- Covers a mower's spinning blades from above and from the sides, and rises and falls with them. Grass enters from the front.
- Datum: disc axis and blade plane, z = 0 upward, nose toward -y.
- Blades: 180 mm circle, 27 m/s at the tips. The disc and its bosses reach z = 10; the hub's flange, 40 mm across, reaches z = 14, its 16 mm neck z = 17.5.
- Carrier: flat face at z = 20.5, 63 mm across; spigot 41.4 mm, 2.5 mm long; M3 threads on a 25 mm radius, on the diagonals; locating pin 2.8 mm at (0, -24.5).
- A rubber bellows lip, 1.4 mm thick with a 56.4 mm bore, must be clamped against that face and sealed.
- Room: casters sweep to 127 mm from the axis; a housing stands at y = +104.
- Stones, wet clippings, hosing.
- 30,000 a year.

Stones thrown at 27 m/s ask for a stiff, tough shell, and wet grass rules out bare steel. Glass-filled polypropylene, injection moulded, gives a 3 mm dome in one shot.

The underside lies at z = 16, 6 mm over the disc's highest bosses. The rim has a radius of 113 mm, inside the casters' sweep. The rear is cut straight at y = 96, which leaves 8 mm to the housing through the whole height travel.

Side skirts reach 4 mm below the blades, with about 20 mm between them and the blade tips. They stop 84 mm ahead of the axis, so the front stays open to standing grass.

A raised collar bears on the carrier and takes the screws' clamp. Around it a gap of 1.5 mm holds the bellows lip, and a 0.4 mm bead squeezes it by 0.3 mm. The squeeze doesn't depend on how hard the screws are tightened. Twelve ribs on top stiffen the dome where no grass can pack against the blades.

The model, in CadQuery:

```python
"""Disc guard. x and y count from the disc's axis, z from the lawn: the blade plane, the brief's z = 0, lies at z = 40 here."""

import math
import cadquery as cq

DRAFT = 1
SLOPE = math.tan(math.radians(DRAFT))
LEAD = 0.5  # lead-in of the bore
WALL = 3
CUT_Z = 40
GUARD_R = 113
GUARD_CUT = 96
GUARD_RIM_Z = 44
GUARD_PILOT = 41.6
GUARD_SCREW_R = 25
GUARD_SKIRT_Z, GUARD_SKIRT_Y = CUT_Z - 4, -84  # the skirts hide the blades from the sides; the front stays open for the grass
CUP_Z = 60.5
M3_CLEAR = 3.4
LIP_GAP, LIP_R, BEAD_H, BEAD_R = 1.5, 28.2, 0.4, (29.6, 48)  # a bead at the first radius squeezes the bellows lip; the second radius isn't used here
GUARD_Z = CUP_Z - LIP_GAP - WALL


def rib(a, b, root, tips, t=1.8, draft=0.6):
    """A rib from a to b, t thick at its tip; tips: the level of its tip at each end."""
    a, b = cq.Vector(*a), cq.Vector(*b)
    across, lean = (b - a).normalized().cross(cq.Vector(0, 0, 1)), draft * SLOPE
    wide = t / 2 + lean * max(abs(z - root) for z in tips)
    ends = []
    for p, q, z in ((a, b, tips[0]), (b, a, tips[1])):
        back = lean * abs(z - root)
        foot = p + cq.Vector(0, 0, root)
        top = p + (q - p).normalized() * back + cq.Vector(0, 0, z)
        ends.append(cq.Wire.makePolygon(
            [foot + across * wide, top + across * (wide - back), top - across * (wide - back), foot - across * wide],
            close=True,
        ))
    return cq.Workplane(obj=cq.Solid.makeLoft(ends, True))


def around(radius, count, start=0.0):
    return [(radius * math.cos(math.radians(start + 360 * k / count)), radius * math.sin(math.radians(start + 360 * k / count))) for k in range(count)]


def turned(*corners):
    """A body of revolution about z from its section: corners (r, z), or (r, z, radius)."""
    body = cq.Workplane("XZ").polyline([c[:2] for c in corners]).close().revolve(360, (0, 0, 0), (0, 1, 0))
    for r, z, radius in [c for c in corners if len(c) > 2]:
        body = body.edges("%CIRCLE").filter(
            lambda e: abs(e.radius() - r) < 1e-3 and abs(e.Center().z - z) < 1e-3
        ).fillet(radius)
    return body


def bead(r, z):
    """A sealing bead on a level face."""
    return turned((r - 0.7, z), (r + 0.7, z), (r + 0.3, z + BEAD_H), (r - 0.3, z + BEAD_H))


GUARD_SCREWS = around(GUARD_SCREW_R, 4, 45)
GUARD_DOWEL = (0, -GUARD_SCREW_R + 0.5)
GUARD_UNDERSIDE = [(93.8, GUARD_Z, 10), (GUARD_R - 4.8, GUARD_RIM_Z)]

top, r = CUP_Z - LIP_GAP, GUARD_PILOT / 2
guard = turned(
    (r, GUARD_Z), *GUARD_UNDERSIDE, (GUARD_R, GUARD_RIM_Z), (GUARD_R, GUARD_RIM_Z + 2.5),
    (GUARD_R - 3.2, GUARD_RIM_Z + 2.5), (95, top, 12), (LIP_R - 0.2, top), (LIP_R - 0.4, CUP_Z),
    (r + 0.1 + LEAD, CUP_Z), (r + 0.1, CUP_Z - LEAD),
)

skirt = turned(
    (GUARD_R - 3.3, GUARD_RIM_Z), (GUARD_R - 2.9, GUARD_SKIRT_Z, 0.8),
    (GUARD_R - 0.4, GUARD_SKIRT_Z, 0.8), (GUARD_R, GUARD_RIM_Z),
)
skirt_sides = (
    cq.Workplane("YZ")
    .polyline([
        (GUARD_SKIRT_Y - 10, GUARD_RIM_Z + 2), (GUARD_SKIRT_Y + 2, GUARD_SKIRT_Z - 2),
        (GUARD_CUT - 3, GUARD_SKIRT_Z - 2), (GUARD_CUT - 1, GUARD_RIM_Z + 2),
    ])
    .close()
    .extrude(250, both=True)
)
guard = guard.union(skirt.intersect(skirt_sides))

guard = guard.union(bead(BEAD_R[0], top))
for a, b in zip(around(48, 12, 15), around(90, 12, 15)):
    guard = guard.union(rib(a, b, top - 1, (top + 4, top + 0.6)))

guard = guard.cut(cq.Workplane("XY").box(300, 100, 200).translate((0, GUARD_CUT + 50, 0)))

bores = (
    cq.Workplane("XY")
    .workplane(offset=GUARD_Z)
    .pushPoints([*GUARD_SCREWS, GUARD_DOWEL])
    .circle(M3_CLEAR / 2)
    .extrude(CUP_Z - GUARD_Z)
)
result = guard.cut(bores)
```
